At chest height in a robot, a level plate joins four posts below to the box that carries both arms and the head. Taken from the robot's vertical axis, the 20 mm square posts have M8 threads at (±110, ±110); two upright side plates, 8 mm thick and 150 long, stand at x = ±121 with M5 threads in their lower edges at y = −58, 0 and 58, and each may press down with 200 N. Ten plastic lugs that hold the outer shells need M5 threads: four under the plate at a radius of 179.8, at ±50° and ±130° from the front, and six on top at a radius of 191.9, at 0°, ±65°, ±115° and 180°. Looms pass up through the middle, the shell's inside radius is 220, and five plates are made yearly.

The shells ask for a round plate and the frame for a stiff ring, so this is a 6 mm aluminium disc of 216 mm radius, laser-cut, with 4 mm to the shell.

A window of 190 × 176 in the middle lets the looms through. Four slots further out remove nearly 0.4 kg. What remains under each side plate is a land 53 mm wide, almost in line with the posts. With 200 N at the middle of the 220 mm span it sees 11,000 N mm. Across the centre bolt hole that gives 11,000/(47.5 × 36/6) = 39 MPa, far below yield.

The side plates are screwed from below through 5.5 mm holes. The lugs' threads are tapped into the disc itself, where 6 mm gives more than one screw diameter of M5. So the shells can be taken off and refitted without reaching for nuts inside the body.

CAD program (build123d, mm):

```python
"""Chest shelf."""

import math
from build123d import *

WALL = 3
COWL_TOP = 392
COLUMN_Z = 393
COLUMN_R = 220
TAPER = 0.9
BAND_R = 223
CLEAR = {3: 3.4, 4: 4.5, 5: 5.5, 6: 6.6, 8: 9, 10: 11}
UPPER_XY = 110
SHELF_T = 6
SHELF_Z, SHELF_R, SHELF_WINDOW = 970, 216, (190, 176)
SHELF_TOP = SHELF_Z + SHELF_T
SIDE_X = 125
SIDE_T = 8
SIDE_SCREWS = (-58, 0, 58)
LUG_H = 32
LUG_HOLE = 28
LUG_ROWS = {"foot": (COWL_TOP, 1, (50, -50), (130, -130)), "top": (SHELF_Z, -1, (50, -50), (130, -130)),
            "chest": (SHELF_TOP, 1, (0, 65, -65), (180, 115, -115))}  # height of the feet, the way they point, angles of the bonded and the screwed ones
CUT = Mode.SUBTRACT
SIDES = (1, -1)


def sin(a): return math.sin(math.radians(a))


def cos(a): return math.cos(math.radians(a))


def tan(a): return math.tan(math.radians(a))


def ring(count, r, first=0):
    """Points evenly spaced on a circle."""
    return [(r * cos(first + 360 * k / count), r * sin(first + 360 * k / count)) for k in range(count)]


def corners(w, h, x=0, y=0):
    """The four corners of a rectangle."""
    return [(x + a * w / 2, y + b * h / 2) for a in SIDES for b in SIDES]


def around(r, angle, z):
    """A point at an angle from straight ahead (-y), toward +x."""
    return Vector(r * sin(angle), -r * cos(angle), z)


def facing(origin, z, x=None):
    return Location(Plane(origin, x_dir=x, z_dir=z))


def spot(frame, x=0, y=0, z=0):
    """A point of a frame, in the product's coordinates."""
    return (frame * Pos(x, y, z)).position


def holes(d, points):
    """Round holes in the sketch that is being drawn."""
    with Locations(*points):
        Circle(d / 2, mode=CUT)


UPPER_POSTS = corners(2 * UPPER_XY, 2 * UPPER_XY)
SIDE_BOLTS = [(s * (SIDE_X - SIDE_T / 2), y) for s in SIDES for y in SIDE_SCREWS]


def column_radius(z):
    return COLUMN_R - (z - COLUMN_Z) * tan(TAPER)


def shell_radius(row, z):
    return BAND_R if row == "chest" else column_radius(z)


def lug_place(row, angle):
    """A lug's face touches its shell at the lug's upper end."""
    z, up = LUG_ROWS[row][:2]
    return facing(around(shell_radius(row, max(z, z + up * LUG_H)) - WALL - 0.1, angle, z), (0, 0, up), around(1, angle, 0))


def lug_screws(row):
    return [tuple(spot(lug_place(row, a), -LUG_HOLE))[:2] for a in LUG_ROWS[row][2] + LUG_ROWS[row][3]]


with BuildPart() as p:
    with BuildSketch():
        Circle(SHELF_R)
        RectangleRounded(*SHELF_WINDOW, 15, mode=CUT)
        with Locations(*ring(2, 136, 90)):
            SlotOverall(150, 50, mode=CUT)
        with Locations(*ring(2, 170)):
            SlotOverall(110, 44, rotation=90, mode=CUT)
        holes(CLEAR[8], UPPER_POSTS)
        holes(CLEAR[5], SIDE_BOLTS)
        holes(5, lug_screws("top") + lug_screws("chest"))
    extrude(amount=SHELF_T)

result = p.part
```
